This box holds apart the two poles of a toggle switch for 20 A at 125 V AC or 10 A at 277 V AC. Datum: middle of its underside, x along the throw, z up.

- Six terminals (necks 4.6 mm wide, running 2.4 mm behind the rivet) lie with their tops at z 0.8. Rivets of 2.0 mm join them to parts on the inner floor, z 2.8, at (0, ±4.5) and (±9.6, ±4.5). Centre necks leave along ±y, end necks 18° outward from ±x.
- Each pole has a cradle 6.0 × 5.8 mm and a blade sweeping x ±11.4, up to z 12.
- A 15.1 mm wide yoke, guided by the side walls, swings across both poles within x ±7, down to z 8.6.
- A 0.6 mm cover, 16.5 mm wide, rests at z 18.1, drops outside x ±16.2 and hooks under at z 6.5, in to x ±14.2.

Terminal screws take 0.8 N m. 0 to 65 °C; 250,000 a year.

The case must insulate, stay stiff beside hot contacts and guide a moving yoke. I mould it in phenolic, with 0.5° draft and every opening along the pull.

Two chambers, 6.4 mm wide at the rim, leave a 2.6 mm wall between the poles. That wall is cut down to z 7.8, so the yoke passes 0.8 mm above it. The side walls are 1.7 mm thick at the rim. Their inner faces stand about 15.3 mm apart at the yoke, which gives it 0.1 mm a side.

Under the floor, each terminal lies in a seat 0.8 mm deep and 4.9 mm wide, which resists turning under the screwdriver. 2.0 mm of floor remains for the rivet to clamp. Three ribs, 1.2 mm wide and 1.4 mm high, lengthen the surface path between terminals.

The lower part is only 27.4 mm long, which makes the ledges for the cover's hooks. A 1.0 mm lip along each side frames the cover with 0.15 mm of play.

The part in FreeCAD (millimetres):

```python
"""Case. Origin in the middle of the underside."""

import math

import FreeCAD as App
import Part
from FreeCAD import Vector

CASE_L, CASE_W, CASE_H = 33.0, 18.8, 18.7
BASE_L, STEP_H = 27.4, 6.0  # the shorter lower part
CORNER_R, EDGE_R, DRAFT = 1.3, 0.4, 0.5
LIP_W, LIP_OUT, LIP_STEP = 1.0, 0.3, 0.5  # the lips that frame the cover
BARRIER_W, BARRIER_H, BARRIER_X = 1.2, 1.4, 4.6
WALL, BASE_WALL, FLOOR, DIVIDER = 1.7, 1.4, 2.8, 2.6
GAP_L, GAP_Z = 18.0, 7.8  # the actuator's way through the dividing wall
SEAT_H, SEAT_PLAY = 0.8, 0.15  # the seats back the terminals up to their bends; the play a side holds for the cover's flaps too
POLE_Y, CONTACT_X, SPLAY = 4.5, 9.6, 18
COVER_T = 0.6
TAB_R = 0.5
RIVET_D = 2.0
RIVET_PLAY = 0.2
LUG_REACH = 4.5
NECK_W = 4.6
HEEL_L, HEEL_R = 2.4, 1.2  # the riveted end
RIM_H = CASE_H - COVER_T
PARTING_H = CASE_H - CORNER_R - 0.2
LEDGE_H = STEP_H + LIP_STEP
FLAP_X = CASE_L / 2 - LIP_OUT
Z_AXIS = Vector(0, 0, 1)
CENTRES = [
    App.Placement(Vector(0, side * POLE_Y, 0), App.Rotation(Z_AXIS, side * 90)) for side in (-1, 1)
]
ENDS = [
    App.Placement(
        Vector(end * CONTACT_X, side * POLE_Y, 0),
        App.Rotation(Z_AXIS, 90 - end * (90 - side * SPLAY)),
    )
    for side in (-1, 1)
    for end in (-1, 1)
]


def outline(length, width, z, corner_r=0):
    """A centred rectangle at height z, with round corners if corner_r is given."""
    x, y = length / 2 - corner_r, width / 2 - corner_r
    corners = [Vector(x, y, z), Vector(-x, y, z), Vector(-x, -y, z), Vector(x, -y, z)]
    if not corner_r:
        return Part.makePolygon(corners + corners[:1])
    arcs = [
        Part.makeCircle(corner_r, corner, Z_AXIS, 90 * i, 90 * i + 90)
        for i, corner in enumerate(corners)
    ]
    edges = []
    for arc, following in zip(arcs, arcs[1:] + arcs[:1]):
        start = arc.valueAt(arc.LastParameter)
        end = following.valueAt(following.FirstParameter)
        edges += [arc, Part.makeLine(start, end)]
    return Part.Wire(edges)


def drafted(z, length, width, depth, corner_r=0):
    """A block that hangs from height z and narrows downwards by the draft."""
    inset = depth * math.tan(math.radians(DRAFT))
    top = outline(length, width, z, corner_r)
    bottom = outline(
        length - 2 * inset, width - 2 * inset, z - depth, corner_r - inset if corner_r else 0
    )
    return Part.makeLoft([top, bottom], True)


def slab(length, width, height, z, x=0):
    """A straight block that stands on height z, centred on x."""
    return Part.makeBox(length, width, height, Vector(x - length / 2, -width / 2, z))


def edges_along_y(shape, z):
    """The edges at height z that run along Y."""
    return [
        edge
        for edge in shape.Edges
        if len(edge.Vertexes) == 2
        and all(abs(vertex.Z - z) < 1e-4 for vertex in edge.Vertexes)
        and abs(edge.Vertexes[0].X - edge.Vertexes[1].X) < 1e-4
    ]


def placed(shape, place):
    """A copy of the shape at the place."""
    copy = shape.copy()
    copy.Placement = place
    return copy


pocket_w = CASE_W / 2 - WALL - DIVIDER / 2

# the lower part and the lips start too wide; the flanks trim them together
case = drafted(PARTING_H, BASE_L, CASE_W + LIP_W, PARTING_H + BARRIER_H)
around_barriers = slab(CASE_L, CASE_L, BARRIER_H, -BARRIER_H)
around_barriers = around_barriers.cut(slab(CASE_L, BARRIER_W, BARRIER_H, -BARRIER_H))
for x in (-BARRIER_X, BARRIER_X):
    around_barriers = around_barriers.cut(slab(BARRIER_W, CASE_L, BARRIER_H, -BARRIER_H, x))
case = case.cut(around_barriers)

# a seat for each terminal, which keeps it from turning
seat_w = NECK_W + 2 * SEAT_PLAY
seat = Part.makeBox(3 * LUG_REACH, seat_w, SEAT_H, Vector(-HEEL_L - SEAT_PLAY, -seat_w / 2, 0))
upright = [
    edge for edge in seat.Edges if abs(edge.Vertexes[0].Z - edge.Vertexes[1].Z) > SEAT_H / 2
]
seat = seat.makeFillet(HEEL_R, upright)
for place in CENTRES + ENDS:
    case = case.cut(placed(seat, place))

# the part that the cover wraps, and a lip on each side of it
core_l, core_w = 2 * (FLAP_X - SEAT_PLAY), CASE_W - LIP_W
core = drafted(PARTING_H, core_l, core_w, PARTING_H - LEDGE_H)
core = core.makeFillet(TAB_R, edges_along_y(core, LEDGE_H))
core = core.fuse(slab(core_l, core_w, RIM_H - PARTING_H, PARTING_H))
core = core.makeFillet(CORNER_R - COVER_T, edges_along_y(core, RIM_H))
case = case.fuse(core)

lip = drafted(PARTING_H, CASE_L, 2 * LIP_W, PARTING_H - STEP_H)
lip = lip.fuse(slab(CASE_L, 2 * LIP_W, CASE_H - PARTING_H, PARTING_H))
lip = lip.makeFillet(CORNER_R, edges_along_y(lip, CASE_H))
for side in (-1, 1):
    case = case.fuse(lip.translated(Vector(0, side * CASE_W / 2, 0)))

flank_y = CASE_W / 2
foot_y = flank_y - (PARTING_H + BARRIER_H) * math.tan(math.radians(DRAFT))
flanks = Part.makePolygon(
    [
        Vector(-CASE_L, -foot_y, -BARRIER_H),
        Vector(-CASE_L, foot_y, -BARRIER_H),
        Vector(-CASE_L, flank_y, PARTING_H),
        Vector(-CASE_L, flank_y, CASE_H),
        Vector(-CASE_L, -flank_y, CASE_H),
        Vector(-CASE_L, -flank_y, PARTING_H),
        Vector(-CASE_L, -foot_y, -BARRIER_H),
    ]
)
case = case.common(Part.Face(flanks).extrude(Vector(2 * CASE_L, 0, 0)))

outer_edges = [
    edge
    for edge in case.Edges
    if len(edge.Vertexes) == 2
    and all(
        abs(vertex.Z - CASE_H) < 1e-4 and abs(abs(vertex.Y) - flank_y) < 1e-4
        for vertex in edge.Vertexes
    )
]
case = case.makeFillet(EDGE_R, outer_edges)

# a chamber for each pole
for length, bottom in ((2 * (FLAP_X - WALL), LEDGE_H + WALL), (BASE_L - 2 * BASE_WALL, FLOOR)):
    chamber = drafted(RIM_H, length, pocket_w, RIM_H - bottom, 0.8)
    for side in (-1, 1):
        case = case.cut(chamber.translated(Vector(0, side * POLE_Y, 0)))

gap_bottom = GAP_L / 2 - (RIM_H - GAP_Z) / math.tan(math.radians(85))
gap = Part.makePolygon(
    [
        Vector(-gap_bottom, -DIVIDER, GAP_Z),
        Vector(gap_bottom, -DIVIDER, GAP_Z),
        Vector(GAP_L / 2, -DIVIDER, RIM_H),
        Vector(-GAP_L / 2, -DIVIDER, RIM_H),
        Vector(-gap_bottom, -DIVIDER, GAP_Z),
    ]
)
case = case.cut(Part.Face(gap).extrude(Vector(0, 2 * DIVIDER, 0)))

rivet = Part.makeCylinder((RIVET_D + RIVET_PLAY) / 2, FLOOR)
for place in CENTRES + ENDS:
    case = case.cut(placed(rivet, place))

result = case.removeSplitter()
Part.show(result)
```
